A computer and a motion controller ride on top of a mobile robot, on a carrier that should come off with both in place. From the middle of the payload platform beneath (x right, y forward, mm), that platform has M4 threads at (±180, ±60); the computer's feet bring M3 screws at (−36.5, ±42) and (133.5, ±42), the controller's at (−117, 0) and (−57, 0), and customers' small devices at (±150; −50, 0, 50). Together they weigh under 2 kg, cable clips limit the room to y ±105 and the platform's edge to x ±214; the builder makes 1,500 robots a year.

The load is slight, so threads set the thickness. At 4 mm, aluminium gives an M3 screw 1.3 diameters of thread, enough for light boxes, and no nuts are needed underneath, where the plate lies flat on the platform.

It is a plain rectangle of 400 × 150 mm with 10 mm corners, laser cut, then drilled and tapped in a jig. That length takes in the outer M4 screws with 20 mm to spare at each end, and the width stays well clear of the cable clips.

Four M4 screws in countersinks hold it down. They sit outside the boxes, so they can be undone with both in place, and their heads are flush. The twelve M3 holes are tapped through: four for the computer, two for the controller, six for other devices. Anodising keeps the visible surface from marking.

The model, in CadQuery:

```python
"""Sub-plate. x and y start at the middle of the platform; z starts at the floor, 274 below the platform's top."""

import cadquery as cq

SIDES = (-1, 1)
CLEAR = {2: 2.4, 3: 3.4, 4: 4.5, 5: 5.5, 6: 6.6}  # ISO 273 clearance holes
SUNK = 2.24  # ISO 10642 head, in diameters


def paired(points):
    """The points of the right side, and their mirror images before them."""
    return [(side * p[0], *p[1:]) for side in SIDES for p in points]


def grid(x, y, dx, dy):
    return [(x + i * dx, y + j * dy) for i in SIDES for j in SIDES]


PLATE_TOP = 274
SUB_TOP = 278
SUB_W, SUB_L = 400, 150
SUB_SCREWS = grid(0, 0, 180, 60)
PC_X = 48.5
PC_FEET = grid(0, 0, 85, 42)
NAV_X = -87
NAV_FEET = [(-30, 0), (30, 0)]


def moved(points, du, dv=0):
    return [(u + du, v + dv) for u, v in points]


t = SUB_TOP - PLATE_TOP
plate = (
    cq.Workplane("XY", origin=(0, 0, PLATE_TOP))
    .rect(SUB_W, SUB_L)
    .extrude(t)
    .edges("|Z")
    .fillet(10)
    .faces(">Z")
    .workplane(origin=(0, 0, SUB_TOP))
    .pushPoints(SUB_SCREWS)
    .cskHole(CLEAR[4], SUNK * 4, 90)
    .faces(">Z")
    .workplane(origin=(0, 0, SUB_TOP))
    .pushPoints(moved(PC_FEET, PC_X) + moved(NAV_FEET, NAV_X) + paired([(150, y) for y in (-50, 0, 50)]))
    .hole(3)
)

result = plate
```
